- Front thigh link of a walking robot's right leg: it joins hip and knee and passes the knee's torque through gears.
- Datum: the knee pivot, along x; y back, z up, in mm.
- Hip pivot: z 57. The hip bracket's outer faces are at x ±24. A bush with a 6.06 sleeve and a 1.3 flange is pressed into the link from inside, on each side.
- Knee: a frame outside, with inner faces at x ±27.7. A 4 mm pivot shoulder passes through the link and seats on a 3 mm thick gear on its inside, at each side.
- Each gear also takes two M2 screws, 5 from the pivot and 60° either side of straight up.
- The shank's gears turn 17.5 below, with tips at radius 9.25.
- Behind: a second link, parallel to this one, with its cheeks in the same planes. At full fold its front edge comes to y 7.3, from z 33 up, and a cable tie round its outer cheek to y 6.5, at z 37 to 40.
- Load: 1.16 N m at the knee, falling to nothing at the hip. It folds by 60°.
- Needed: 100 a year.

Torque enters at both sides of the knee, so I want two cheeks tied together: a channel of 1.5 mm aluminium, laser cut and bent. Its outer faces are at 27 mm, 0.7 mm inside the knee frame.

Round the knee pivot the cheek has a radius of 7.9 mm. The shank's gear comes within 17.5 - 9.25 = 8.25 mm, so 0.35 mm is left. The pivot hole is 4.1 mm, so the shoulder passes and seats on the gear. The gear screws are countersunk, because the frame is so near. At the hip, 6 mm holes take the bushes.

The web joins the front edges between z 20.5 and 34.5, and its lower edge is cut up to z 26 in the middle. The inner cheek narrows to 7 mm at z 19, in the notch beside the bend. There it carries 0.39 N m, and 390 / (1.5 x 7² / 6) = 32 MPa.

The model, in build123d:

```python
"""Thigh link right."""

import functools
import math
from build123d import *

SHEET = 1.5
SETBACK = 2 * SHEET
RELIEF = 1.5  # notch beside a bend that ends inside the blank
PIP_IN = 2.5  # relief holes, from the ends of a bend
M2_CLEAR = 2.2
FLAT_HEAD = 3.4  # JCIS 10-70 M2 countersunk, 90 degrees
LINK, LINK_HALF, LINK_FRONT, LINK_END = 57, 27, 9.5, 6
THIGH_WEB = (20.5, 34.5)
THIGH_BAR = 26
LINK_ROOT, LINK_WAIST, LINK_WIDE = 7.9, 0.5, 7  # the root stays 0.35 clear of the other link's gear
GEAR_SCREW, GEAR_SPREAD = 5, 60  # its two screws lie so many degrees each side of a tooth, so it fits one way round
BUSH_SEAT = 6
PIVOT_HOLE = 4.1  # the knee pivot's shoulder passes the link and seats on the hardened gear: 1330 N on 5.4 mm2 make 250 MPa


def beside(x):
    """Sketch plane in y and z; it extrudes toward +x."""
    return Plane.YZ.offset(x)


def across(y):
    """Sketch plane in x and z; it extrudes toward -y."""
    return Plane.XZ.offset(-y)


def both_sides(inner, thick):
    return beside(inner), beside(-inner - thick)


def polar(radius, angle):
    return radius * math.cos(math.radians(angle)), radius * math.sin(math.radians(angle))


def whole(half):
    """A symmetric outline from its right half."""
    return half + [(-p[0], *p[1:]) for p in reversed(half) if p[0]]


def outline(points):
    """A face inside the points; a third number rounds that corner."""
    spots, rounds = [Vector(p[0], p[1]) for p in points], []
    for k, (point, here) in enumerate(zip(points, spots)):
        if len(point) == 2:
            rounds.append((here,))
            continue
        back, on = (spots[k - 1] - here).normalized(), (spots[(k + 1) % len(spots)] - here).normalized()
        half = math.acos(back.dot(on)) / 2
        reach, rise = point[2] / math.tan(half), point[2] / math.sin(half) - point[2]
        rounds.append((here + back * reach, here + (back + on).normalized() * rise, here + on * reach))
    edges = []
    for this, following in zip(rounds, rounds[1:] + rounds[:1]):
        if len(this) == 3:
            edges.append(Edge.make_three_point_arc(*this))
        if (following[0] - this[-1]).length > 1e-6:
            edges.append(Edge.make_line(this[-1], following[0]))
    face = Face(Wire(edges))
    return face if face.normal_at().Z > 0 else -face


def round_end(radius, start, end):
    """Outline round the origin, anticlockwise from one angle to the other."""
    steps = math.ceil((end - start) / 90)
    step = (end - start) / steps
    turns = [(*polar(radius / math.cos(math.radians(step / 2)), start + step * (k + 0.5)), radius) for k in range(steps)]
    return [polar(radius, start), *turns, polar(radius, end)]


def holes(diameter, spots):
    with Locations(*spots):
        Circle(diameter / 2, mode=Mode.SUBTRACT)


def gear_screws(tooth):
    """tooth: the angle at which the tooth between them stands."""
    return [polar(GEAR_SCREW, tooth + s * GEAR_SPREAD) for s in SIDES]


def countersink(plane, spots):
    with Locations(plane), Locations(*spots):
        Cone(M2_CLEAR / 2, FLAT_HEAD / 2, (FLAT_HEAD - M2_CLEAR) / 2, align=(Align.CENTER, Align.CENTER, Align.MAX), mode=Mode.SUBTRACT)


def setback(angle, thick):
    return 2 * thick * math.tan(math.radians(angle / 2))


def bend(start, end, first, second, thick=SHEET, gaps=(), pips=True):
    """The bend between two walls that leave the outer corner start-end toward first and second.
    gaps: slots along it, measured from start; pips: a relief hole near each end, or at these places."""
    start, end, first, second = Vector(start), Vector(end), Vector(first).normalized(), Vector(second).normalized()
    along, length, angle = (end - start).normalized(), (end - start).length, 180 - first.get_angle(second)
    inward = (second - first * second.dot(first)).normalized()
    root = start + first * setback(angle, thick)
    axis = Axis(root + inward * 2 * thick, inward.cross(first))
    marks = [0, *(mark for gap in gaps for mark in gap), length]
    for a, b in zip(marks[::2], marks[1::2]):
        section = [root + along * a, root + along * b, root + along * b + inward * thick, root + along * a + inward * thick]
        revolve(Face(Wire.make_polygon(section)), axis, angle)
    if pips:
        outward = -(first + second).normalized()
        with Locations(*[Plane(axis.position + along * s + outward * 1.5 * thick, z_dir=outward) for s in ((PIP_IN, length - PIP_IN) if pips is True else pips)]):
            Cone(0.35 * thick, 0.7 * thick, 1.6 * thick, mode=Mode.SUBTRACT)


X = Vector(1, 0, 0)
Y = Vector(0, 1, 0)
SIDES = (1, -1)
piece = functools.cache


def front_link(web, bar, inner_back, outer_back, tooth):
    """A channel from the knee pivot (the origin) up to the hip bracket; web: its ends, bar: the lower edge between them, tooth: how its gears are clocked."""
    flat, notch = SETBACK - LINK_FRONT, -LINK_ROOT
    front = [(-5, LINK + 3.5), (notch, LINK - 3, 3), (notch, web[1] + RELIEF), (flat, web[1] + RELIEF), (flat, web[0] - RELIEF), (notch, web[0] - RELIEF)]
    head = [(LINK_END, LINK - 6, 3), (LINK_END, LINK + LINK_END, LINK_END), (-3.3, LINK + LINK_END, 3)]
    root = round_end(LINK_ROOT, 180, 360)
    half = LINK_HALF - SETBACK
    with BuildPart() as link:
        for plane, back in zip(both_sides(LINK_HALF - SHEET, SHEET), (outer_back, inner_back)):
            with BuildSketch(plane):
                add(outline(front[1:] + root + back + [(LINK_WAIST, LINK - 9, 3)] + head))
                holes(BUSH_SEAT, [(0, LINK)])
                holes(PIVOT_HOLE, [(0, 0)])
                holes(M2_CLEAR, gear_screws(tooth))
            extrude(amount=SHEET)
        with BuildSketch(across(SHEET - LINK_FRONT)):
            lower = [(half, web[0])] + ([(half - 3, web[0]), (half - 5, bar, 1.5)] if bar > web[0] else [])
            add(outline(whole([(half, web[1])] + lower)))
        extrude(amount=SHEET)
        for s in SIDES:
            bend((s * LINK_HALF, -LINK_FRONT, web[0]), (s * LINK_HALF, -LINK_FRONT, web[1]), -s * X, Y)
            countersink(Plane((s * LINK_HALF, 0, 0), s * Y, s * X), gear_screws(tooth))
    return link.part


LINK_SCOOP = [(LINK_ROOT, 9, 2), (LINK_WAIST, 15, 9)]  # rear edge of the inner cheeks


@piece
def make_thigh_link_left():
    return front_link(THIGH_WEB, THIGH_BAR, LINK_SCOOP, [(LINK_ROOT, 6, 5), (LINK_WIDE, 10), (LINK_WIDE, 33, 2), (LINK_WAIST, 38, 2)], 90)


@piece
def make_thigh_link_right():
    return mirror(make_thigh_link_left(), Plane.YZ)


result = make_thigh_link_right()
```
